A soft safety edge runs round the nose of a 230 kg robot, just above the floor. It needs a firm backing that belongs to the frame, not to the plastic nose. x is across, y rearward, z from the floor.

The nose's outside is 860 mm wide at y = 0 and reaches y = −275, with a front arc of 590 mm radius and side arcs of 200. Its wall is 4 mm thick and mustn't be touched. In the middle, below the loudspeaker's grille, the wall leans inward from z = 90 up: at x = 0 its inner face goes from y = −271 there to −268.4 at z = 94. The edge is bonded on from z = 54 to 70, back to y = −84, and a rubber curtain behind, up to z = 80. The edge's lead passes back square to the rail's face, at x = 316 and z = 64, through an 8 mm hole.

The frame offers two upright lugs, facing forward at y = 0, each with M6 threads at x = ±374, z = 103 and 121. They end at z = 94 below.

The robot bumps at 0.1 m/s and stops within 8 mm. Scraped, wet, 200 a year.

A bump at 0.1 m/s carries 1.15 J. Stopped within 8 mm, that is 144 N on average, and about 288 N at the peak. A straight bar would bend with 54 N m. As an arch held at both lugs, the rail pushes them apart with about 122 N, which over its rise of 262 mm takes off 32 and leaves roughly 22 N m. The section in the middle, 6 × 35 mm, sees 105 MPa, and 5052-H32 aluminium yields at about 190. It also doesn't rust where its powder coat gets scraped.

The rail is one laser-cut strip. Its ends are bent first, then the bow is rolled. The face runs 7 mm inside the nose's outline, so 3 mm stay free behind the plastic wall. In the middle, where the wall leans in below the grille, an upper edge at z = 94 would have only 0.4 mm, and the nose would touch it. So the rail's upper edge dips to z = 89 over the middle 130 mm, and keeps its 3 mm there too. Arcs of 583 and 180 mm radius follow the nose, and one of 16 turns each end straight back. Between them lie 7 mm flats, which the rolls need.

Round the nose the strip stands from z = 54 to 94, and in the dip to 89, enough for the edge in front and the curtain behind. Behind the edge its tails climb to z = 130 and turn inward, flat against the lugs. Two 6.6 mm holes in each tail keep it from tilting.

The part in CadQuery (millimetres):

```python
"""Edge rail."""

import math
import cadquery as cq

HALF_WIDTH = 430
NOSE_LENGTH = 275  # ahead of y = 0
NOSE_SIDE_R = 200
NOSE_R = ((HALF_WIDTH - NOSE_SIDE_R) ** 2 + NOSE_LENGTH**2 - NOSE_SIDE_R**2) / (2 * (NOSE_LENGTH - NOSE_SIDE_R))
EDGE_Z = (54, 70)
EDGE_END = -84
BACKING_INSET, BACKING_T, BACKING_TOP, BACKING_FLAT = 7, 6, 94, 7  # the rail against which the edge is squeezed; the shell hangs free of it
BACKING_BENDS = [(NOSE_R - BACKING_INSET, 35.5), (180, 24.5), (16, 30)]  # radius of its face, and turn, from the middle to each straight tail
BACKING_DIP, BACKING_DIP_R = (130, 5), 4  # width and depth, in the middle of its upper edge: there the nose's wall leans in below the grille
TAIL_TOP, TAIL_END, TAIL_BEND, TAIL_SCREW = 130, 362, 8, (374, (103, 121))  # the tails rise, and turn in to the frame's lug on each side
EDGE_PLUG, EDGE_PLUG_HOLE = (320, 64), 8  # x on the nose's outline, and height, from which the edge's lead runs square through the rail
SIDE_RIM_Y = (-62, 385)
M6_HOLE = 6.6
RAIL_LUG_Y = 0
SIDES = (1, -1)  # left, right


def sin(degrees):
    return math.sin(math.radians(degrees))


def cos(degrees):
    return math.cos(math.radians(degrees))


def on_nose(x, z, inset):
    """The plane square to the middle arc of the nose, at a depth behind its outside."""
    out = cq.Vector(x / NOSE_R, -math.sqrt(1 - (x / NOSE_R) ** 2), 0)
    centre = cq.Vector(0, NOSE_R - NOSE_LENGTH, z)
    return cq.Plane(centre + out * (NOSE_R - inset), cq.Vector(-out.y, out.x, 0), out)


def along_backing(depth):
    """In plan: points from tail to tail, at a depth behind the face of the rail. Lines and arcs take turns. The rolls need a short flat between two arcs."""
    x, y, heading = 0, BACKING_INSET + depth - NOSE_LENGTH, 0
    middle, half = (x, y), []
    bends = [*BACKING_BENDS, (TAIL_BEND + BACKING_T, 90)]
    for k, (radius, turn) in enumerate(bends, 1):
        r = radius - depth
        cx, cy = x - r * sin(heading), y + r * cos(heading)
        if k > 1:  # the first arc runs through the middle
            half.append((cx + r * sin(heading + turn / 2), cy - r * cos(heading + turn / 2)))
        heading += turn
        x, y = cx + r * sin(heading), cy - r * cos(heading)
        half.append((x, y))
        if k < len(BACKING_BENDS):
            x, y = x + BACKING_FLAT * cos(heading), y + BACKING_FLAT * sin(heading)
        elif k == len(BACKING_BENDS):
            y = RAIL_LUG_Y - BACKING_T - TAIL_BEND
        else:
            x = TAIL_END
        half.append((x, y))
    return [(-px, py) for px, py in reversed(half)] + [middle] + half


def trace(outline, points):
    """Draw on from the first of the points: line, arc, line ... line."""
    for k in range(1, len(points) - 1, 3):
        outline = outline.lineTo(*points[k]).threePointArc(points[k + 1], points[k + 2])
    return outline.lineTo(*points[-1])


low, knee = EDGE_Z[0], RAIL_LUG_Y - BACKING_T - TAIL_BEND - 2
outer, inner = along_backing(0), along_backing(BACKING_T)[::-1]

outline = trace(cq.Workplane("XY", origin=(0, 0, low)).moveTo(*outer[0]), outer)
rail = trace(outline.lineTo(*inner[0]), inner).close().extrude(TAIL_TOP - low)

side_view = (
    cq.Workplane("YZ")
    .polyline([
        (-NOSE_LENGTH, low), (SIDE_RIM_Y[0], low), (knee - 4, BACKING_TOP), (RAIL_LUG_Y + 1, BACKING_TOP), (RAIL_LUG_Y + 1, TAIL_TOP), (knee - 20, TAIL_TOP),
        (EDGE_END + 4, BACKING_TOP), (-NOSE_LENGTH, BACKING_TOP),
    ])
    .close()
    .extrude(HALF_WIDTH, both=True)
)
rail = rail.intersect(side_view)

dip = (
    cq.Workplane("XZ", origin=(0, 0, BACKING_TOP))
    .rect(BACKING_DIP[0], 2 * BACKING_DIP[1])
    .extrude(NOSE_LENGTH)
    .edges("|Y")
    .fillet(BACKING_DIP_R)
)
tail_screws = (
    cq.Workplane("XZ", origin=(0, RAIL_LUG_Y - BACKING_T, 0))
    .pushPoints([(side * TAIL_SCREW[0], z) for side in SIDES for z in TAIL_SCREW[1]])
    .circle(M6_HOLE / 2)
    .extrude(1.5 * BACKING_T, both=True)
)
edge_plug = (
    cq.Workplane(on_nose(*EDGE_PLUG, BACKING_INSET))
    .circle(EDGE_PLUG_HOLE / 2)
    .extrude(1.5 * BACKING_T, both=True)
)

result = rail.cut(dip).cut(tail_screws).cut(edge_plug)
```
